This link joins the shoulder and elbow of a floor-standing robot. Datum: the shoulder axis. The parallel elbow axis is at z = 475 mm, and y runs along the axes.

Both reducer outputs end at y = 69, facing +y. Shoulder: Ø118, twelve M8 on Ø96, 6 mm pin at x = 48. Elbow: Ø94, ten M8 on Ø74, pin at x = 37. Each pin stands midway between two screws. The housings round them end at y = 60 and turn against the link.

Grease goes into each reducer through the middle of its output, behind an M16 plug in the link, and must not leak out at the joint. To set zero, a 5 mm key drops into a notch in each housing and one in the link. With the arm upright, these start 106 mm straight above the shoulder axis, and 99 mm from the elbow axis, 25° from straight down toward −x. An earth wire ends under an M5 screw at x = 30, z = 190. A sheet cover on six M5 screws, on Ø132, keeps dust out of each hub.

A 34.5 mm conduit runs up the +y side at x = 0, held by M6 clips at x = −30, z = 190 and 285. Stop buffers need flat flanks at x = ±59: one gives 25 kN, 155 mm from the shoulder at y = 108; two give 15 kN, 108 mm from the elbow at y = 102.

A smaller one meets the +x flank 359 mm from the shoulder, at y = 113. Picking up 6 kg, 871 mm beyond the elbow, should bend the link very little. 300 a year, dusty workshops.

Stiffness decides the material. A closed box 118 × 57 mm with 7 mm walls has about 3.8 × 10⁶ mm⁴. In ductile iron, 6 kg bends it by a mean of 65 Nm × 475 mm / (170 GPa × 3.8 × 10⁶) = 0.05 mrad, and the load sinks by about 0.05 mm. Aluminium would more than double that.

Sand casting round one core gives the hollow shank and both hubs in one piece. The 25 kN buffer bends the shank with at most 25 kN × 155 mm = 3.9 kNm, which is about 60 MPa.

Each hub has a web 21 mm thick on its reducer, 18 mm under the screws' heads, with a recess 7 mm deep that centres it and a slot for the pin. The near faces are milled at y = 62, 2 mm clear of the housings. On the far side, 116 mm openings let the M8 screws and their key in. Two raised pads, milled level with the hubs, take the conduit's clips.

The model, in CadQuery:

```python
"""Upper arm."""

import math
import cadquery as cq

UPPER_ARM = 475
DRAFT, STOCK, LEAD_IN = 1.5, 3, 1
DOWEL_D = 6
SLOT_TRAVEL, SLOT_PLAY, SLOT_DEPTH = 1.5, 0.03, 8  # of a dowel in its slot
NOTCH_WIDTH, NOTCH_LENGTH, NOTCH_DEPTH = 5, 10, 8  # each axis is at zero when a 5 mm key drops into its two notches
ZERO_PAD = (18, 9)
CORD, GROOVE_WIDTH, GROOVE_DEPTH = 2, 3, 1.5  # O-rings

OUTPUT_PILOT = 7
HUB_WEB = 18
OUTPUT_ORING = 50
OUTPUT_CLEARANCE, OUTPUT_COUNTERBORE = 9, 16  # for M8
GREASE_PLUG_D = 16  # the inlet for each reducer's grease, which leads to the middle of its output
CLIP_BOLT_D, EARTH_BOLT_D, COVER_BOLT_D = 6, 5, 5
HOSE_REACH = 30
BARREL_R, ELBOW_BARREL_R = 105, 98
OUTPUT_Y = 69  # the output faces of both reducers
HUB_NEAR, HUB_PARTING, HUB_FAR, HUB_TOP_R, HUB_OPENING, HUB_RIM, ARM_WALL = OUTPUT_Y - OUTPUT_PILOT, 92, 144, 78, 116, 9, 7
SHOULDER_HUB_R, ELBOW_HUB_R = 103, 97
HUB_FILLET = 5  # inside the hubs
SHANK_WIDTH, SHANK_NEAR, SHANK_FAR, SHANK_EDGE = 118, 80, 137, 9
COVER_BOLT_COUNT, COVER_BOLT_CIRCLE = 6, 132
CLIP_PAD, CLIP_PAD_AT = (80, 22), 190  # on the shank's far side, so far from each joint
CLIP_PADS = (CLIP_PAD_AT, UPPER_ARM - CLIP_PAD_AT)

# height, hub radius, and the reducer's output: diameter, number of screws and their pitch circle
ARM_ENDS = ((0, SHOULDER_HUB_R, 118, 12, 96), (UPPER_ARM, ELBOW_HUB_R, 94, 10, 74))
# height of the joint, direction, and the radius from which the notch runs outward
ZERO_NOTCHES = ((0, 90, BARREL_R + 1), (UPPER_ARM, -115, ELBOW_BARREL_R + 1))


def notch_plane(y, z, angle):
    """A face at y that looks to the near side, with its x along a notch."""
    a = math.radians(angle)
    return cq.Plane(origin=(0, y, z), xDir=(math.cos(a), 0, math.sin(a)), normal=(0, -1, 0))


def hub(z, radius):
    """A hub of the upper arm: widest at the parting, domed toward the far side."""
    foot, top = (radius - 1, HUB_NEAR - STOCK), (HUB_TOP_R - 1, HUB_FAR + STOCK)
    return (
        cq.Workplane("XY", origin=(0, 0, z))
        .moveTo(0, foot[1])
        .lineTo(*foot)
        .lineTo(radius, HUB_PARTING)
        .spline([top], tangents=[(-0.04, 1), (-1, 1.1)], includeCurrent=True)
        .lineTo(0, top[1])
        .close()
        .revolve(360, (0, 0, 0), (0, 1, 0))
    )


def hub_room(z, radius, output_d):
    """The core of a hub: it leaves the web on the reducer's output, an even wall under the dome, and the rim for the cover."""
    web, floor, rim, inner = OUTPUT_Y + HUB_WEB + STOCK, HUB_NEAR + ARM_WALL + 1, HUB_FAR - HUB_RIM, radius - ARM_WALL
    pad, mouth, brow = output_d / 2 + 6, HUB_OPENING / 2, (HUB_TOP_R + 1, rim)
    nearest = cq.selectors.NearestToPointSelector
    section = (
        cq.Sketch()
        .segment(brow, (mouth, rim))
        .segment((mouth, HUB_FAR + STOCK))
        .segment((0, HUB_FAR + STOCK))
        .segment((0, web))
        .segment((pad - 4, web))
        .segment((pad, floor))
        .segment((inner, floor))
        .segment((inner, HUB_PARTING))
        .edge(cq.Edge.makeTangentArc(cq.Vector(inner, HUB_PARTING, 0), cq.Vector(-0.04, 1, 0), cq.Vector(*brow, 0)))
        .assemble()
        .vertices(nearest((pad, floor, 0)) + nearest((inner, floor, 0)) + nearest((*brow, 0)))
        .fillet(HUB_FILLET)
    )
    return cq.Workplane("XY", origin=(0, 0, z)).placeSketch(section).revolve(360, (0, 0, 0), (0, 1, 0))


# The bar between the hubs
half, lean = SHANK_WIDTH / 2, 1.2
arm = (
    cq.Workplane("XY", origin=(0, 0, 30))
    .polyline([(half - 0.4, SHANK_NEAR), (half, HUB_PARTING), (half - lean, SHANK_FAR),
               (lean - half, SHANK_FAR), (-half, HUB_PARTING), (0.4 - half, SHANK_NEAR)])
    .close()
    .extrude(UPPER_ARM - 60)
    .edges("|Z and (<Y or >Y)")
    .fillet(SHANK_EDGE)
)

# The hubs, with fillets where the bar runs into them
for z, radius, *_ in ARM_ENDS:
    arm = arm.union(hub(z, radius))
arm = (
    arm.edges("not |Z")
    .edges(cq.selectors.BoxSelector((-62, 75, 50), (62, 140, UPPER_ARM - 50)))
    .fillet(8)
)

# Pads round the zero notches; they reach 6 mm into the casting
width, height = ZERO_PAD
inside = 6
zero_pad = cq.Sketch().rect(height + inside, width).vertices().fillet(3)
for z, angle, radius in ZERO_NOTCHES:
    arm = arm.union(
        cq.Workplane(notch_plane(HUB_PARTING, z, angle))
        .placeSketch(zero_pad.moved(cq.Location(cq.Vector(radius - 1 + (height - inside) / 2, 0, 0))))
        .extrude(HUB_PARTING - HUB_NEAR + STOCK, taper=DRAFT)
    )

# Pads for the hose clips
clip_pad = cq.Sketch().rect(CLIP_PAD[1], CLIP_PAD[0]).vertices().fillet(10)
for z in CLIP_PADS:
    arm = arm.union(
        cq.Workplane("ZX", origin=(0, SHANK_FAR, z))
        .placeSketch(clip_pad)
        .extrude(HUB_FAR - SHANK_FAR + STOCK, taper=3)
    )

# The room in the bar and the hubs
room = (
    cq.Workplane("XY", origin=(0, (SHANK_NEAR + SHANK_FAR) / 2, 30))
    .rect(SHANK_WIDTH - 2 * ARM_WALL - lean, SHANK_FAR - SHANK_NEAR - 2 * ARM_WALL)
    .extrude(UPPER_ARM - 60)
    .edges("|Z")
    .fillet(6)
)
for z, *_ in ARM_ENDS:
    room = room.cut(
        cq.Workplane("XZ", origin=(0, 0, z)).circle(HUB_OPENING / 2 + 4).extrude(-(OUTPUT_Y + HUB_WEB + STOCK))
    )
for z, radius, output_d, *_ in ARM_ENDS:
    room = room.union(hub_room(z, radius, output_d))
arm = arm.cut(room)

# The machined near and far faces
arm = arm.intersect(
    cq.Workplane("XY")
    .box(400, HUB_FAR - HUB_NEAR, 1600, centered=(True, False, True))
    .translate((0, HUB_NEAR, 0))
)

# What a link needs on a cycloidal reducer's output: pilot, O-ring groove, dowel slot and screw holes
groove_r = OUTPUT_ORING / 2 - (GROOVE_WIDTH - CORD) / 2
slot_width = DOWEL_D + SLOT_PLAY
for z, radius, output_d, count, circle in ARM_ENDS:
    r = output_d / 2
    pilot = (
        cq.Workplane("XY", origin=(0, 0, z))
        .polyline([(0, HUB_NEAR), (r + LEAD_IN, HUB_NEAR), (r, HUB_NEAR + LEAD_IN), (r, OUTPUT_Y), (0, OUTPUT_Y)])
        .close()
        .revolve(360, (0, 0, 0), (0, 1, 0))
    )
    seat = cq.Workplane("XZ", origin=(0, OUTPUT_Y, z))
    web = cq.Workplane("XZ", origin=(0, OUTPUT_Y + HUB_WEB, z))
    cover = cq.Workplane("XZ", origin=(0, HUB_FAR, z))
    arm = (
        arm.cut(pilot)
        .cut(seat.circle(groove_r + GROOVE_WIDTH).circle(groove_r).extrude(-GROOVE_DEPTH))
        .cut(seat.center(circle / 2, 0).slot2D(SLOT_TRAVEL + slot_width, slot_width).extrude(-SLOT_DEPTH))
        .cut(seat.polarArray(circle / 2, 180 / count, 360, count).circle(OUTPUT_CLEARANCE / 2).extrude(-HUB_WEB))
        .cut(web.polarArray(circle / 2, 180 / count, 360, count).circle(OUTPUT_COUNTERBORE / 2).extrude(-STOCK))
        .cut(seat.circle(GREASE_PLUG_D / 2).extrude(-(HUB_WEB + STOCK)))
        .cut(cover.polarArray(COVER_BOLT_CIRCLE / 2, 0, 360, COVER_BOLT_COUNT).circle(COVER_BOLT_D / 2).extrude(HUB_RIM + 1))
    )

# Tapped holes for the hose clips and the earth stud
pads = cq.Workplane("XZ", origin=(0, HUB_FAR, 0))
through = HUB_FAR - SHANK_FAR + ARM_WALL
arm = arm.cut(pads.pushPoints([(-HOSE_REACH, z) for z in CLIP_PADS]).circle(CLIP_BOLT_D / 2).extrude(through))
arm = arm.cut(pads.pushPoints([(HOSE_REACH, CLIP_PADS[0])]).circle(EARTH_BOLT_D / 2).extrude(through))

# Zero notches
for z, angle, radius in ZERO_NOTCHES:
    arm = arm.cut(
        cq.Workplane(notch_plane(HUB_NEAR, z, angle))
        .center(radius + (NOTCH_WIDTH + NOTCH_LENGTH) / 2, 0)
        .slot2D(NOTCH_LENGTH + NOTCH_WIDTH, NOTCH_WIDTH)
        .extrude(-NOTCH_DEPTH)
    )

result = arm
```
